A pool cleaner's steering turbine sits in a two-part housing; this half also carries an idler gear. Depths are measured outward from the seam, positions from the rotor axis, with x toward the outlet.

1. The rotor's paddles have a 25 mm radius and lie on the other side of the seam, from 1 mm; only its hub, about 11 mm across, crosses this half. Dirt needs a lane of about 20 mm beside the paddles.
2. Tubes at y = ±20.5 feed through an oblong nose of 14.3 mm end radius, tip at x = −29.5. The upper one must not drive the rotor backwards.
3. A 33.9 mm round window with a 36.9 mm flange is bonded in on the rotor axis, flange at depth 21.
4. The idler has a 6.15 mm bore, is centred at x = 30.5 and lies at depth 22.8 to 29.8. Two gears load it with up to 34 N each, in the same direction. A 2.9 mm flanged screw retains it.
5. The outlet pipe is 24.4 mm across; a gear of 28.7 mm bore runs round the outlet, seated at x = 37.
6. Screws of 2.9 mm arrive from the other half at (10, ±35).

Yearly need: 30,000.

The dirt lane sets the depth. With 21 mm outside and a 2 mm wall, the inside is 19 mm deep, and the paddles start 1 mm past the seam, so 20 mm stays open.

ABS is moulded with the open side on the core. A wall across the upper part of the foot turns the upper tube's water to the lower side, so it cannot drive the rotor backwards. A 34 mm hole takes the window.

The idler runs on a 6 mm stud moulded on the outlet's roof, with a wider foot to set its height. Its two loads add to 68 N, about 2.8 mm above that foot: 190 N mm on a section modulus of 20.7 mm³ is 9 MPa, low for ABS. The stud ends 0.3 mm beyond the idler, so the screw's flange retains the gear without clamping it.

Bosses 8.5 mm deep at (10, ±35) give the joining screws their thread. A 4.8 mm dowel on each locates the other half. The outlet ends in a 28.5 mm boss for the gear.

The model, in CadQuery:

```python
"""Near case. The origin is on the rotor axis, at the seam. The case is built toward +z and mirrored at the end, so the brief's depths are -z in the result."""

import math
import cadquery as cq

DRAFT = 0.75
PLAY = 0.2
SEAT_PLAY = 0.1
TUBE_V = 20.5
MANIFOLD_TO = 521
MANIFOLD_BORE_R = 12.8
NOSE_R = 14.3
NOSE_L = 2.5
SEAL_FLANGE_R = 16.4
BALL_U = 557
BALL_R = 56.5
SPIGOT_END_D = 24.4
ROTOR_U, CASE_R, CASE_WALL, CASE_V = 553, 32, 2, 36
CASE_ROOT_R = 1  # its inside corners; the outside ones are a wall larger
NEAR_W = 21
FLARE_ANGLE = 35
OUTLET_TOP = 587.5
OUTLET_V = 15.5
CASE_SCREW = (10, 35)
WINDOW_D = 34
OUTLET_BOSS_D, OUTLET_BOSS_TOP = 28.5, 590  # the coupling gear runs on it
DEFLECTOR_V = 9  # the deflector's edge; it shields the side where water would turn the rotor backwards
ROTOR_R = 25
STEER_MODULE = 1
INTERVAL_TEETH = 47
IDLER_TEETH = 14
IDLER_FACE, IDLER_T, STUD_D = 22.8, 7, 6
SMALL_SCREW = (2.9, 5.5, 2.4, 2.3, 3.2)
SCREW_L = 9.5
EAR_D = 6.6
DOWEL_D, DOWEL_H = 4.8, 1.2  # the ends of the screw bosses, which locate the other half
IDLER_X = STEER_MODULE * (INTERVAL_TEETH + IDLER_TEETH) / 2
STUD_TOP = IDLER_FACE + IDLER_T + 0.3
THROAT_U = MANIFOLD_TO + NOSE_L + PLAY
THROAT_X = THROAT_U - ROTOR_U


def slope(length, angle=DRAFT):
    return length * math.tan(math.radians(angle))


def polar(radius, angle):
    return radius * math.cos(math.radians(angle)), radius * math.sin(math.radians(angle))


def peg(diameter, z0, z1, at=(0, 0), draft=DRAFT):
    """A round boss or hole of that diameter at z0, which widens by the draft toward z1."""
    height = abs(z1 - z0)
    cone = cq.Solid.makeCone(
        diameter / 2,
        diameter / 2 + slope(height, draft),
        height,
        cq.Vector(*at, z0),
        cq.Vector(0, 0, z1 - z0),
    )
    return cq.Workplane(obj=cone)


def along_u(diameter, u0, u1):
    return cq.Workplane("YZ", origin=(u0, 0, 0)).circle(diameter / 2).extrude(u1 - u0)


def twin(radius, u):
    """The oblong round both tubes, across the body at u."""
    return cq.Workplane("YZ", origin=(u, 0, 0)).slot2D(2 * TUBE_V + 2 * radius, 2 * radius)


def dowel(at, z, way=1):
    """The end of a boss whose face lies at z."""
    return peg(DOWEL_D, z, z + way * DOWEL_H, at, -3)


def oblong(radius, u0, u1, draft):
    """Half a neck round the manifold, with x measured from BALL_U and draft on both ends."""
    ends = (
        cq.Workplane()
        .moveTo((u0 + u1) / 2 - BALL_U, 0)
        .rect(u1 - u0, 4 * BALL_R)
        .extrude(radius + 1, taper=draft)
    )
    return twin(radius, u0 - BALL_U - 1).extrude(u1 - u0 + 2).intersect(ends)


def case_block(inset, height):
    """The case's foot, rotor room and outlet, less inset all round, with draft on the sides."""
    side = [(THROAT_X - 5, CASE_V - inset), (3, CASE_V - inset), polar(CASE_R - 1 - inset, 55)]
    outlet = OUTLET_TOP - ROTOR_U - inset
    return (
        cq.Workplane()
        .polyline([*side, *[(x, -y) for x, y in reversed(side)]])
        .close()
        .extrude(height, taper=DRAFT)
        .union(peg(2 * (CASE_R - inset - 0.05), 0, height, draft=-DRAFT))
        .union(
            cq.Workplane()
            .moveTo(outlet / 2, 0)
            .rect(outlet, 2 * (OUTLET_V - inset))
            .extrude(height, taper=DRAFT)
        )
    )


def case_flare(inset):
    bore = MANIFOLD_BORE_R + (CASE_WALL - inset) / math.cos(math.radians(FLARE_ANGLE))
    ends = [twin(bore + slope(along, FLARE_ANGLE), THROAT_X + along).val() for along in (-4, 2.5 * CASE_R)]
    return cq.Workplane(obj=cq.Solid.makeLoft(ends, True))


def case_deflector():
    """A wall across the foot over the upper tube. It turns that tube's water across to the lower side, so that both tubes drive the rotor the same way"""
    x0, x1 = THROAT_X - 3 * CASE_WALL, THROAT_X + CASE_WALL
    return (
        cq.Workplane()
        .moveTo(x0, DEFLECTOR_V)
        .lineTo(x1 - CASE_ROOT_R, DEFLECTOR_V)
        .tangentArcPoint((x1, DEFLECTOR_V + CASE_ROOT_R), relative=False)
        .lineTo(x1, DEFLECTOR_V + CASE_V)
        .lineTo(x0, DEFLECTOR_V + CASE_V)
        .close()
        .extrude(NEAR_W, taper=-DRAFT)
    )


def upright(body, top):
    """The edges between the seam and the top, in order of x."""
    return body.edges().filter(lambda e: 1 < e.Center().z < top - 1).sort(lambda e: e.Center().x)


def case_body(depth, inset):
    """Half the turbine case less inset all round, flared from the manifold's bore, with its corners rounded. The deflector stands in its room."""
    top = depth - inset
    body = case_block(inset, top).intersect(case_flare(inset))
    body = upright(body, top)[-4:-2].fillet(CASE_ROOT_R + inset)
    flared = upright(body, top).filter(lambda e: e.geomType() != "LINE" and THROAT_X < e.Center().x < 0)
    corners = [*body.faces(">Z").edges().vals(), *upright(body, top)[-2:].vals(), *flared.vals()]
    body = body.newObject(corners).fillet(CASE_ROOT_R + CASE_WALL - inset)
    if inset:
        # the deflector's root, from the foot's mouth round to the side wall
        near_deflector = cq.selectors.BoxSelector(
            (THROAT_X - 5, DEFLECTOR_V - 1, -1),
            (THROAT_X + CASE_WALL + 0.5, CASE_V, depth),
            boundingbox=True,
        )
        body = (
            body.cut(case_deflector())
            .edges(near_deflector)
            .filter(lambda e: e.Center().z > 1 and e.Center().x > THROAT_X - 2)
            .filter(lambda e: e.BoundingBox().zmin > 1 or e.Center().y > TUBE_V)
            .fillet(CASE_ROOT_R)
        )
    return body.cut(cq.Workplane().box(10, 4 * CASE_V, 4 * CASE_V).translate((THROAT_X - 0.5 - 5, 0, 0)))


def case_half(depth):
    """What both halves of the turbine case share. The foot is open beside the deflector, and the rotor is cleared through it."""
    boss_end = OUTLET_BOSS_TOP - ROTOR_U
    boss = along_u(OUTLET_BOSS_D, OUTLET_TOP - CASE_WALL - 1 - ROTOR_U, boss_end + 1).intersect(
        cq.Workplane("XZ")
        .polyline([(0, 0), (boss_end, 0), (boss_end - slope(OUTLET_BOSS_D, 0.55), OUTLET_BOSS_D), (0, OUTLET_BOSS_D)])
        .close()
        .extrude(OUTLET_BOSS_D, both=True)
    )
    flange = oblong(SEAL_FLANGE_R, MANIFOLD_TO, THROAT_U + 1.6, 0.55).translate((BALL_U - ROTOR_U, 0, 0))
    # The rebate for the manifold's nose, and the outlet round the spigot
    rebate = oblong(NOSE_R + SEAT_PLAY, MANIFOLD_TO - 2, THROAT_U + 0.1, 0.55).translate((BALL_U - ROTOR_U, 0, 0))
    outlet = along_u(SPIGOT_END_D + 2 * PLAY + SEAT_PLAY, ROTOR_R, OUTLET_BOSS_TOP + 2 - ROTOR_U)
    return (
        case_body(depth, 0)
        .union(boss)
        .union(flange)
        .cut(case_body(depth, CASE_WALL))
        .cut(rebate)
        .cut(outlet)
    )


def case_ears(height):
    x, y = CASE_SCREW
    return (
        cq.Workplane()
        .moveTo(0.95 * x, 0.95 * y)
        .slot2D(0.1 * math.hypot(x, y) + EAR_D, EAR_D, math.degrees(math.atan2(y, x)))
        .extrude(height, taper=DRAFT)
        .cut(case_block(1, height))
        .mirror("XZ", union=True)
    )


def make_near_case():
    x, y = CASE_SCREW
    stud_foot = peg(STUD_D + 1.2, IDLER_FACE - PLAY, NEAR_W - CASE_WALL - CASE_ROOT_R, (IDLER_X, 0))
    part = (
        case_half(NEAR_W)
        .union(case_ears(SCREW_L - 1))
        .union(stud_foot.cut(case_body(NEAR_W, CASE_WALL)))
        .union(peg(STUD_D, NEAR_W, STUD_TOP, (IDLER_X, 0), -0.55))
        .cut(peg(SMALL_SCREW[3], STUD_TOP, NEAR_W - 0.5, (IDLER_X, 0), -0.5))
        .cut(cq.Workplane().circle(WINDOW_D / 2).extrude(NEAR_W))
    )
    for side in (1, -1):
        part = part.union(dowel((x, side * y), 0, -1))
        part = part.cut(peg(SMALL_SCREW[3], -DOWEL_H, SCREW_L, (x, side * y), -0.5))
    return part.mirror("XY")


result = make_near_case()
```
